- Rear half of a mobile robot's welded hood: back and both sides. Datum: floor under the axle's middle; x forward, y left, z up; mm.
- Meets the front half at x 14; outline 582 × 448, corners R62. Payload plate above, underside z 239, not to be touched.
- Tyres 150 across at x 0, z 75, in the wall's plane; they rock up 9° about x 90, z 60.
- Wheel covers, 186 wide, screwed from inside at (0, 181), (−76, 137), (−88, 45) in x, z.
- Right: latch bar for the fingers, x −183, z 78–169; speaker at (−101, 207).
- Left: 40 mm fan at (−101, 207); 22 mm stop button at (−183, 200).
- Back: controls 116 wide, z 30–212, with a button standing out past the wall; frame ears 14 wide at y ±142, z 233–239.
- Corner lamps 6 high at the top.
- Lugs that hold the hood down, 20 wide, welded inside the lower edge: at x −138 on both sides, at y ±82 on the back.
- Lowered from above; kicks and knocks. 200 a year.

One strip of 1.5 mm DC01 wraps round the back and both sides. All openings are laser-cut in the flat; then the two R62 corners are formed, and the wall is welded into the hood and powder-coated. A dent can be beaten out.

The wall runs from z 30 to 237. The 2 mm left above it keep the payload off the sheet.

The wheel arch has a radius of 84.5 mm about z 93. With the tyre rocked up by 9°, its centre moves 3.5 mm forward and about 6 mm of room remain.

The cut-out at the back is open at its lower edge. A closed window could not be lowered over the stop button, which stands out past the wall. Two slots, 20 mm wide, pass the frame's ears with 3 mm each side.

The latch opening is 44 × 109 mm, room for fingers round the bar. Fan and speaker share one pattern of arc slots, cut on both sides.

The part in CadQuery (millimetres):

```python
"""Rear wall."""

import math
import cadquery as cq

SIDES = (1, -1)  # left, right


def pairs(*points):
    """Each point, and its mirror image on the right."""
    return [(x, s * y) for x, y in points for s in SIDES]


def grid(x, y, dx, dy):
    return [(x + i * dx / 2, y + k * dy / 2) for i in SIDES for k in SIDES]


def polar(r, degrees):
    a = math.radians(degrees)
    return (r * math.cos(a), r * math.sin(a))


def ring(diameter, count, start=0):
    return [polar(diameter / 2, start + k * 360 / count) for k in range(count)]


def moved(points, to):
    return [(x + to[0], y + to[1]) for x, y in points]


CLEAR = {2.5: 2.9, 3: 3.4, 4: 4.5, 5: 5.5, 6: 6.6}
TOP_Z = 243
PLATE_T = 4
PLATE_Z = TOP_Z - PLATE_T
PLATE_SCREWS = pairs((-284, 142), (-145, 213), (-56, 196), (-21, 98), (143, 89), (222, 31))
HOOD_L = 582
HOOD_W = 448
HOOD_R = 62
SHEET = 1.5
HOOD_GAP = 3
TOP_GAP = 2
FRONT_X, SIDE_Y = HOOD_L / 2, HOOD_W / 2
SKIRT_Z = 30
HOOD_Z = PLATE_Z - TOP_GAP
STEP_X = 14
ARCH_Z, ARCH_R = 93, 84.5  # nothing stands inside the arch, which clears the tyre even when that rocks right up and crushes its rubber stop
COVER_SCREW_R = 88
COVER_HOLE = 2.6
COVER_SCREWS = [*moved(ring(2 * COVER_SCREW_R, 6, 30)[:3], (0, ARCH_Z)), *[(s * COVER_SCREW_R, 45) for s in SIDES]]
OPENING_X, OPENING_Z, OPENING_W, OPENING_H = -183, 130.5, 44, 109
GRILLE_X, GRILLE_Z = -101, 207
GRILLE_RINGS = [(16.25, 3.5, 6, 36), (9, 4, 4, 40)]  # radius, slot width, count, degrees of each slot
FAN_SCREWS = grid(GRILLE_X, GRILLE_Z, 32, 32)  # 40 mm fan
LAMP_H = 6
LUG_X = -138
LUG_MARK = 4  # a notch in the lower edge marks where each side lug is welded
SIDE_STOP_AT = (-183, 200)  # a second stop button, on the left wall
TOP_EAR_W = 14
DECK_T = 6
TOP_FRAME_Z = PLATE_Z - DECK_T
RECESS_W = 124
STOP_AT = (0, 186)
NOTCH_W, NOTCH_TO = 3.2, 12.95  # keyway of a 22.3 hole, IEC 60947-5-1


def hood_end(inset):
    """The rear end of the hood as a full block, its back and sides moved in."""
    return (
        cq.Workplane("XY", origin=(inset - FRONT_X, 0, SKIRT_Z))
        .box(STEP_X + FRONT_X - inset, 2 * (SIDE_Y - inset), HOOD_Z - SKIRT_Z, centered=(False, True, False))
        .edges("|Z and <X")
        .fillet(HOOD_R - inset)
    )


def wheel_arch():
    return (
        cq.Workplane("XZ")
        .moveTo(-ARCH_R, -10)
        .lineTo(ARCH_R, -10)
        .lineTo(ARCH_R, ARCH_Z)
        .threePointArc((0, ARCH_Z + ARCH_R), (-ARCH_R, ARCH_Z))
        .close()
        .extrude(HOOD_W, both=True)
    )


def arc_slot(plane, r, width, start, end):
    """A slot bent around the origin of the workplane, with round ends."""
    h = width / 2
    middle = (start + end) / 2
    start_cap = moved([polar(r, start)], polar(h, start - 90))[0]
    end_cap = moved([polar(r, end)], polar(h, end + 90))[0]
    return (
        plane.moveTo(*polar(r + h, start))
        .threePointArc(polar(r + h, middle), polar(r + h, end))
        .threePointArc(end_cap, polar(r - h, end))
        .threePointArc(polar(r - h, middle), polar(r - h, start))
        .threePointArc(start_cap, polar(r + h, start))
        .close()
    )


def grille():
    holes = cq.Workplane("XZ", origin=(GRILLE_X, 0, GRILLE_Z)).circle(3)
    for r, width, count, sweep in GRILLE_RINGS:
        for k in range(count):
            middle = (k + 0.5) * 360 / count
            holes = arc_slot(holes, r, width, middle - sweep / 2, middle + sweep / 2)
    return holes.extrude(HOOD_W, both=True)


wall = hood_end(0).cut(hood_end(SHEET))

# both side walls
wall = wall.cut(wheel_arch())
wall = wall.cut(cq.Workplane("XZ").pushPoints(COVER_SCREWS).circle(COVER_HOLE / 2).extrude(HOOD_W, both=True))
wall = wall.cut(
    cq.Workplane("XY", origin=(0, 0, HOOD_Z - LAMP_H))
    .pushPoints([(-FRONT_X, s * SIDE_Y) for s in SIDES])
    .rect(2 * HOOD_R, 2 * HOOD_R)
    .extrude(LAMP_H)
)
wall = wall.cut(grille())
wall = wall.cut(cq.Workplane("XZ").moveTo(LUG_X, SKIRT_Z).circle(LUG_MARK / 2).extrude(HOOD_W, both=True))

# right wall
wall = wall.cut(
    cq.Workplane("XZ")
    .moveTo(OPENING_X, OPENING_Z)
    .rect(OPENING_W, OPENING_H)
    .extrude(HOOD_W)
    .edges("|Y")
    .fillet(1)
)

# left wall
left = cq.Workplane("XZ", origin=(0, SIDE_Y, 0))
wall = wall.cut(left.pushPoints(FAN_SCREWS).circle(CLEAR[3] / 2).extrude(SHEET))
# For a 22 mm control that the hand turns.
keyed_hole = (
    left.moveTo(*SIDE_STOP_AT)
    .circle(22.3 / 2)
    .extrude(SHEET)
    .union(
        left.moveTo(SIDE_STOP_AT[0], SIDE_STOP_AT[1] + NOTCH_TO / 2)
        .rect(NOTCH_W, NOTCH_TO)
        .extrude(SHEET)
    )
)
wall = wall.cut(keyed_hole)

# back
back = cq.Workplane("YZ", origin=(-FRONT_X, 0, 0))
recess_h = STOP_AT[1] + 26
wall = wall.cut(
    back.moveTo(0, recess_h / 2).rect(RECESS_W - 8, recess_h).extrude(SHEET).edges("|X").fillet(6)
)  # open below, to pass over the stop button
ear_z = TOP_FRAME_Z - TOP_GAP
for _, ear in PLATE_SCREWS[:2]:
    wall = wall.cut(
        back.moveTo(ear, (ear_z + TOP_Z) / 2)
        .rect(TOP_EAR_W + 2 * HOOD_GAP, TOP_Z - ear_z)
        .extrude(SHEET)
        .edges("|X")
        .fillet(2)
    )

result = wall
```
